This hollow link joins a robot's elbow to its rolling forearm, and houses the roll drive. Heights count from the elbow axis; x runs across, y to the back.

- Elbow: face at 56, outline 90 × 96. M4 threads at (±35, −20) and (±35, 39). 4 mm dowels at (35.5, 30) and (−35.5, −29) stand out 5.
- Forearm: turns about (0, 10), end face at 165, outline about 89 × 86 round that axis. Its 59 mm neck reaches back to 156.5.
- Reducer: 70 mm across, seat at 136, pilot 54 × 7, eight M3 on a 64 mm circle. It goes in from the forearm end.
- Motor plate: bears upward at 109, M4 at (−20, −22) and (33, 12). Its motor, 40 mm square round (9, −17), hangs from 106 down to 22, and goes in from the elbow end.
- Blanking plugs: rubber, for 8 mm holes, in the front face at 164 over the elbow screws. Their rims, 9.8 mm across and 1 mm thick, lie flush.

The tube folds into a hollow 91.4 mm wide. The elbow screws must be reached with the drive in place. Bending is 80 N m at the elbow face, roll torque 23 N m at peak. Painted surroundings, indoors; 1,500 a year.

A closed tube with a wall across it, 1,500 times a year, suits A356 cast in a gravity die with a sand core. The core leaves by both ends. After T6 all seats are milled from those two ends.

The walls are 4 mm. A 7 mm bulkhead carries the reducer, and two ribs under it carry the motor plate. The 73 mm mouth lets the 70 mm reducer in, and clears the turning neck by 7 mm all round.

Four lugs, 14 mm deep, take the elbow screws. Bending puts about 80/0.059/2 = 0.7 kN on each of a pair, which an M4 clamps easily. Ways of 8 mm run from the front face through the bulkhead to the screw heads, so a long key reaches them past the finished drive.

One dowel has a reamed hole. The other has a slot that points at the first, so small errors in their distance don't jam the joint. Round the reamed hole the lug steps down to 7 mm, to freeze with the wall.

CAD program (CadQuery, mm):

```python
"""Elbow tube."""

import math
import cadquery as cq

ELBOW_OFFSET = 10
J4_AT = (0, ELBOW_OFFSET)
ELBOW_ROWS = ((0, 45, 48, 48, 7, 3, 3), (56, 45, 47, 49, 10, 3, 3), (110, 45, 43, 51, 13, 4, 4), (168, 45, 32.5, 53, 14, 5, 5))
STOCK = 1.5  # cast on to each machined face
LEAD_IN = 0.5
CLOSE = 0.02  # play of a dowel between the flanks of its slot
DOWEL_FLOAT = 0.3  # each way, in the slot of a dowel that only clocks its piece
PITCH = {3: 0.5, 4: 0.7}
CLEARANCE = {4: 4.5}
ELBOW_WALL = 4
ELBOW_SPLIT = 56
TUBE_END = 164
TUBE_SCREWS, TUBE_DOWELS, TUBE_LUG = ((-35, -20), (35, -20), (-35, 39), (35, 39)), ((35.5, 30), (-35.5, -29)), 14
DOWEL_LUG = 7  # the tube's lug steps down to this height at the locating dowel, so that it freezes with the wall
TUBE_MOUTH, KEY_HOLE = 73, 8  # in its end wall, for the reducer and for the tube screws
BULKHEAD = (129, 136)  # carries the J4 reducer
J4_PLATE_TOP = 109
J4_PLATE_SCREWS = ((-20, -22), (33, 12))
J4_UNIT_D, J4_UNIT_PCD, J4_UNIT_SCREW, J4_UNIT_COUNT, J4_UNIT_PILOT = 70, 64, 3, 8, 54


def polar(r, angle, centre=(0, 0)):
    return centre[0] + r * math.cos(math.radians(angle)), centre[1] + r * math.sin(math.radians(angle))


def ring(pcd, count, centre=(0, 0), first=0):
    """A bolt circle."""
    return [polar(pcd / 2, first + 360 * k / count, centre) for k in range(count)]


def block(x0, x1, y0, y1, z0, z1, r=0):
    """A box between these limits, its upright edges rounded by r."""
    body = cq.Workplane(origin=(x0, y0, z0)).box(x1 - x0, y1 - y0, z1 - z0, centered=False)
    return body.edges("|Z").fillet(r) if r else body


def rods(points, d, z0, z1):
    return cq.Workplane(origin=(0, 0, z0)).pushPoints(points).circle(d / 2).extrude(z1 - z0)


def tapped(points, d, z, depth):
    """Tapped holes from z, upwards if depth is positive, with their tap drill."""
    drilled = depth + math.copysign(2 * PITCH[d], depth)
    return rods(points, d, z, z + depth).union(rods(points, d - PITCH[d], z, z + drilled))


def half_section(z, wide, deep, corner, side_crown, face_crown, way):
    """Five tangent bows from one side, over the back (way 1) or the front, to the other."""
    s, f = math.radians(side_crown), math.radians(face_crown)
    cx = (wide - corner - math.tan(s / 2) * (deep - corner)) / (1 - math.tan(s / 2) * math.tan(f / 2))
    cy = deep - corner - math.tan(f / 2) * cx
    right = [(wide, 0, 0), *((*polar(corner, a, (cx, cy)), a) for a in (side_crown, 90 - face_crown))]
    marks = [
        (cq.Vector(way * x, way * y, z), cq.Vector(*polar(way, a + 90), 0), a)
        for x, y, a in right + [(-x, y, 180 - a) for x, y, a in right[::-1]]
    ]
    edges = []
    for (p, out, a), (q, on, b) in zip(marks, marks[1:]):
        h = (q - p).Length / 3 / math.cos(math.radians(b - a) / 4) ** 2
        edges.append(cq.Edge.makeBezier([p, p + out * h, q - on * h, q]))
    return edges


def slope(k, i):
    rates = [(b[i] - a[i]) / (b[0] - a[0]) for a, b in zip(ELBOW_ROWS, ELBOW_ROWS[1:])]
    before, after = [0, *rates, rates[-1]][k:k + 2]
    return 2 * before * after / (before + after) if before * after > 0 else 0


def row(z):
    k = min(sum(r[0] <= z for r in ELBOW_ROWS), len(ELBOW_ROWS) - 1) - 1
    a, b = ELBOW_ROWS[k:k + 2]
    h = b[0] - a[0]
    t = (z - a[0]) / h
    return [
        (1 - t) ** 2 * ((1 + 2 * t) * a[i] + t * h * slope(k, i))
        + t * t * ((3 - 2 * t) * b[i] + (t - 1) * h * slope(k + 1, i))
        for i in range(1, 7)
    ]


def skin(wall=0):
    """The link's outside, or its inside at a wall's thickness: a loft through its rows."""
    z0, z1 = ELBOW_ROWS[0][0], ELBOW_ROWS[-1][0]
    count = max(round((z1 - z0) / 16), 6)
    sections = []
    for k in range(count + 1):
        z = z0 + (z1 - z0) * k / count
        wide, front, back, corner, *crowns = row(z)
        edges = []
        for deep, way in ((back, 1), (front, -1)):
            edges += half_section(z, wide - wall, deep - wall, max(corner - wall, 2), *crowns, way)
        sections.append(cq.Wire.assembleEdges(edges))
    return cq.Workplane(obj=cq.Solid.makeLoft(sections))


def tube_lugs(z0, z1):
    reach = {(-35, -20): (-34, -15), (35, -20): (-25, -15), (-35, 39): (34, 55), (35, 39): (25, 55)}
    lugs = cq.Workplane()
    for x, y in TUBE_SCREWS:
        middle = math.copysign(40, x)
        lugs = lugs.add(block(middle - 10, middle + 10, *reach[x, y], z0, z1, 4))
    return lugs.combine()


# The metal that stands in the cored room
bulkhead = block(-60, 60, -60, 60, BULKHEAD[0], BULKHEAD[1] + STOCK).cut(
    rods([J4_AT], J4_UNIT_PILOT - 2 * STOCK, BULKHEAD[0] - 1, BULKHEAD[1] + STOCK + 1)
)
front = block(-60, 60, -60, 60, TUBE_END - ELBOW_WALL, TUBE_END + 6).cut(
    rods([J4_AT], TUBE_MOUTH - 2 * STOCK, TUBE_END - ELBOW_WALL - 1, TUBE_END + 7)
)
left, right = J4_PLATE_SCREWS
left_rib = block(left[0] - 4.5, left[0] + 4.5, -55, left[1] + 4.5, J4_PLATE_TOP - STOCK, BULKHEAD[1], 3)
right_rib = block(right[0] - 4.5, 55, right[1] - 4.5, right[1] + 4.5, J4_PLATE_TOP - STOCK, BULKHEAD[1], 3)
over_dowel = (
    cq.Workplane(origin=(-60, -45, ELBOW_SPLIT + DOWEL_LUG))
    .box(60, TUBE_DOWELS[1][1] + 4 + 45, J4_PLATE_TOP - ELBOW_SPLIT - DOWEL_LUG, centered=False)
    .edges("|X")
    .fillet(1.5)
)
lugs = tube_lugs(ELBOW_SPLIT - 5, ELBOW_SPLIT + TUBE_LUG + 1).cut(over_dowel)

room = skin(ELBOW_WALL).cut(bulkhead.union(left_rib).union(right_rib)).cut(front).cut(lugs)
casting = skin().intersect(block(-60, 60, -60, 60, ELBOW_SPLIT, TUBE_END)).cut(room, clean=False)

# Elbow face: tube screws, tube dowel and the slot of the other dowel, which points at the first
(slot_x, slot_y), (dowel_x, dowel_y) = TUBE_DOWELS
slot_width = 4 + CLOSE
slot_angle = math.degrees(math.atan2(slot_y - dowel_y, slot_x - dowel_x))
dowel_slot = (
    cq.Workplane(origin=(slot_x, slot_y, ELBOW_SPLIT))
    .slot2D(slot_width + 2 * DOWEL_FLOAT, slot_width, slot_angle)
    .extrude(6)
)
# The ways to the tube screws run on through the front face, where blanking plugs close them
screw_ways = (
    rods(TUBE_SCREWS, CLEARANCE[4], ELBOW_SPLIT, ELBOW_SPLIT + TUBE_LUG + 2)
    .union(rods(TUBE_SCREWS, KEY_HOLE, ELBOW_SPLIT + TUBE_LUG, TUBE_END))
    .union(rods(TUBE_SCREWS, KEY_HOLE + 2, TUBE_END - 1, TUBE_END))
)
tube_dowel = rods(TUBE_DOWELS[1:], 4, ELBOW_SPLIT, ELBOW_SPLIT + DOWEL_LUG + 1)

# Motor plate seats and screws
motor_plate = (
    block(-29.5, -4, -38, -8, J4_PLATE_TOP - 2 * STOCK, J4_PLATE_TOP, 10)
    .union(block(18, 40, -3, 25, J4_PLATE_TOP - 2 * STOCK, J4_PLATE_TOP, 10))
    .union(tapped(J4_PLATE_SCREWS, 4, J4_PLATE_TOP, 9))
)

# Reducer seat, pilot with its lead-in, and screws
lead_in = cq.Workplane(
    obj=cq.Solid.makeCone(
        (J4_UNIT_PILOT - LEAD_IN) / 2,
        (J4_UNIT_PILOT + 4 * LEAD_IN) / 2,
        2 * LEAD_IN + 0.5 * LEAD_IN,
        cq.Vector(*J4_AT, BULKHEAD[1] - 1.5 * LEAD_IN),
        cq.Vector(0, 0, 1),
    )
)
reducer = (
    rods([J4_AT], J4_UNIT_D + 2, BULKHEAD[1], BULKHEAD[1] + 2 * STOCK)
    .union(rods([J4_AT], J4_UNIT_PILOT, BULKHEAD[1] - 8, BULKHEAD[1]))
    .union(lead_in)
    .union(tapped(ring(J4_UNIT_PCD, J4_UNIT_COUNT, J4_AT, 22.5), J4_UNIT_SCREW, BULKHEAD[1], -8))
)
mouth = rods([J4_AT], TUBE_MOUTH, TUBE_END - ELBOW_WALL - 1, TUBE_END)

result = (
    casting.cut(screw_ways, clean=False)
    .cut(tube_dowel, clean=False)
    .cut(dowel_slot, clean=False)
    .cut(motor_plate, clean=False)
    .cut(mouth, clean=False)
    .cut(reducer)
)
```
